Twelve suction cups hang under a slab loader's gripper, each on a stem that lets it give 35 mm upward when it meets a slab that lies out of level; 360 stems a year, in wet dust. Heights count from the cup's top, which has an M16 thread 24 mm deep: two guide bushes of 16 mm bore sit with their outer ends at 108 and 206 mm, and a spring of 20 mm inside diameter, 100 mm long as fitted, pushes down from the lower bush. The stem hangs on the upper bush with up to 1,230 N, and a buffer hit pushes the cup's lip, 58 mm below the datum, sideways with 875 N.

I turn the stem from 18 mm bright C45 bar, 248 mm long, and zinc plate it.

The lower M16 thread goes 20 mm into the cup and leaves room for a thin 8 mm nut, which locks the cup and seats the spring. Above it the bar keeps its 18 mm as a collar inside the spring. The collar ends 35 mm below the lower bush and so stops the stroke.

The shank is 15.9 mm for the bushes. It ends level with the upper bush in a shoulder, so the M12 nut clamps its washer to the stem and not to the bush. A 6 mm hexagon socket in the top holds the stem while nuts are turned.

At the 9.8 mm neck, 1,230 N make 16 MPa. The buffer hit bends the shank with 875 N × 166 mm = 145 N m, or 368 MPa; bright C45 yields at about 410, a thin margin for a rare event.

The model, in FreeCAD:

```python
"""Cup stem. M16 into the cup, M12 for the nut that it hangs on; the thick part ends the spring travel.
It stands upright with z = 0 at its lower end, 20 below the cup's top; FRAME_Z and CUP_Z are heights above the floor."""

import math

import FreeCAD as App
import Part
from FreeCAD import Vector

FRAME_Z = 590
SLEEVE_L = 92
BUSH_FLANGE = (28, 3)
STEM_D, STEM_STOP_D, STEM_THREAD, STEM_NUT_L, STEM_TRAVEL, PLAY = 16, 18, 34, 22, 35, 0.1
CUP_Z = 375
CUP_H = 58
CUP_GRIP = 20
STEM_SOCKET = (6, 7, 10)  # hexagon, its depth, the drilled depth: a key holds the stem while its nuts are turned
STEM_BOTTOM = CUP_Z + CUP_H - CUP_GRIP
GUIDE_BOTTOM, GUIDE_TOP = FRAME_Z - SLEEVE_L / 2 - BUSH_FLANGE[1], FRAME_Z + SLEEVE_L / 2 + BUSH_FLANGE[1]


def turned(profile):
    """A round piece about z from its (radius, z) corners."""
    points = [Vector(r, 0, z) for r, z in profile]
    face = Part.Face(Part.makePolygon(points + points[:1]))
    return face.revolve(Vector(0, 0, 0), Vector(0, 0, 1), 360)


def hexagon(across, height, z=0):
    radius = across / 2 / math.cos(math.pi / 6)
    points = [Vector(radius * math.cos(i * math.pi / 3), radius * math.sin(i * math.pi / 3), z) for i in range(6)]
    return Part.Face(Part.makePolygon(points + points[:1])).extrude(Vector(0, 0, height))


STEM_STOP, STEM_SHOULDER = GUIDE_BOTTOM - STEM_TRAVEL - STEM_BOTTOM, GUIDE_TOP - STEM_BOTTOM
STEM_L, STEM_R = STEM_SHOULDER + STEM_NUT_L, (STEM_D - PLAY) / 2
STEM_LOWER = ((6.7, 0), (8, 1.3), (8, STEM_THREAD - 4), (6.7, STEM_THREAD - 4), (6.7, STEM_THREAD), (STEM_STOP_D / 2, STEM_THREAD))
STEM_UPPER = ((4.9, STEM_L), (6, STEM_L - 1.1), (6, STEM_SHOULDER + 3), (4.9, STEM_SHOULDER + 3), (4.9, STEM_SHOULDER), (STEM_R - 0.3, STEM_SHOULDER),
    (STEM_R, STEM_SHOULDER - 0.3), (STEM_R, STEM_STOP), (STEM_STOP_D / 2, STEM_STOP))

across, deep, drilled = STEM_SOCKET
part = turned([(0, 0), *STEM_LOWER, *STEM_UPPER[::-1], (0, STEM_L)])
part = part.cut(Part.makeCylinder((across - 0.1) / 2, drilled, Vector(0, 0, STEM_L - drilled)))
part = part.cut(hexagon(across, deep, STEM_L - deep))

result = part
Part.show(result)
```
